Our diverter-fitting tool has a box-like printed nylon frame, 240 mm wide, that is open at the front. I'd like a removable front that ties its top edge to its two end walls. Set the origin at mid-width, y up.

The frame's top is at y = 36. Its bosses, 7 mm across with pilots for 2.9 mm tapping screws 13 mm long, are 12 mm deep and sit at (±26, 31.5), (±78, 31.5), (-115.5, -24) and (115.5, -48). The tool's mounting screws are behind the middle, so the front has to come off with a screwdriver. Below the middle, from y = -10 down, the jaw must stay in view. The gripping force doesn't pass through this part; it sees only handling and knocks. Five a year.

With five a year and only handling loads, a flat PA12 print 3 mm thick is enough. It matches the frame, so the two grow alike with heat and damp.

The outline follows the six bosses. A straight top edge takes four screws, and a leg runs down each end to the lower two. Between the legs the bottom edge is a single arch that peaks at about y = -1.5 near the middle and leaves the jaw in sight. An arch has no inner corner where a knock could start a crack.

Three windows lighten the plate and leave a band along the top, the ends and the arch, with slanting ribs between, so it still braces the frame against racking. There is also a 38 x 3 mm slot in the middle.

The screw holes are 3.4 mm. Through 3 mm of plate a 13 mm screw bites 10 mm into its boss.

The model, in OpenSCAD:

```openscad
// Tool front.

$fn = 96;

CLEAR_3 = 3.4;
TOOL_L = 240;
TOOL_TOP = 36;
TOOL_WALL = 3;
TOOL_ARCH = [[-120, -36], [0, -2], [120, -62]];
FRONT_WINDOWS = [
    [[19, 15], [37, 26], [110, 26], [110, -32]],
    [[-110, 26], [-43, 26], [-19, 15], [-110, -16]],
    [[-14, 27], [14, 27], [0, 14]]
];
FRONT_SLOT = [38, 3];
FRONT_SLOT_Y = 4;
FRONT_SCREWS = [
    [-78, 31.5], [-26, 31.5], [26, 31.5], [78, 31.5],
    [-115.5, -24], [115.5, -48]
];
eps = 0.01;

// Centre of the circle through three points.
function arc_centre(a, b, c) =
    let (d = 2 * (a.x * (b.y - c.y) + b.x * (c.y - a.y) + c.x * (a.y - b.y)))
    [
        (a * a) * (b.y - c.y) + (b * b) * (c.y - a.y) + (c * c) * (a.y - b.y),
        (a * a) * (c.x - b.x) + (b * b) * (a.x - c.x) + (c * c) * (b.x - a.x)
    ] / d;

// Points of an upward arch from p[0] through p[1] to p[2].
function arch(p, steps = $fn) =
    let (
        m = arc_centre(p[0], p[1], p[2]),
        r = norm(p[0] - m),
        from = atan2(p[0].y - m.y, p[0].x - m.x),
        to = atan2(p[2].y - m.y, p[2].x - m.x)
    )
    [
        p[0],
        for (i = [1 : steps - 1])
            let (t = from + (to - from) * i / steps)
            m + r * [cos(t), sin(t)],
        p[2]
    ];

// A polygon with rounded corners.
module outline(points, radius) {
    offset(r = radius) offset(delta = -radius) polygon(points);
}

module slot(size) {
    hull()
        for (side = [-1, 1])
            translate([side * (size.x - size.y) / 2, 0])
                circle(d = size.y);
}

// Holes right through the wall.
module holes(points, d) {
    for (point = points)
        translate([point.x, point.y, -eps])
            cylinder(d = d, h = TOOL_WALL + 2 * eps);
}

difference() {
    linear_extrude(TOOL_WALL)
        difference() {
            polygon(concat(
                arch(TOOL_ARCH),
                [[TOOL_L / 2, TOOL_TOP], [-TOOL_L / 2, TOOL_TOP]]
            ));
            for (window = FRONT_WINDOWS)
                outline(window, 2);
            translate([0, FRONT_SLOT_Y])
                slot(FRONT_SLOT);
        }
    holes(FRONT_SCREWS, CLEAR_3);
}
```
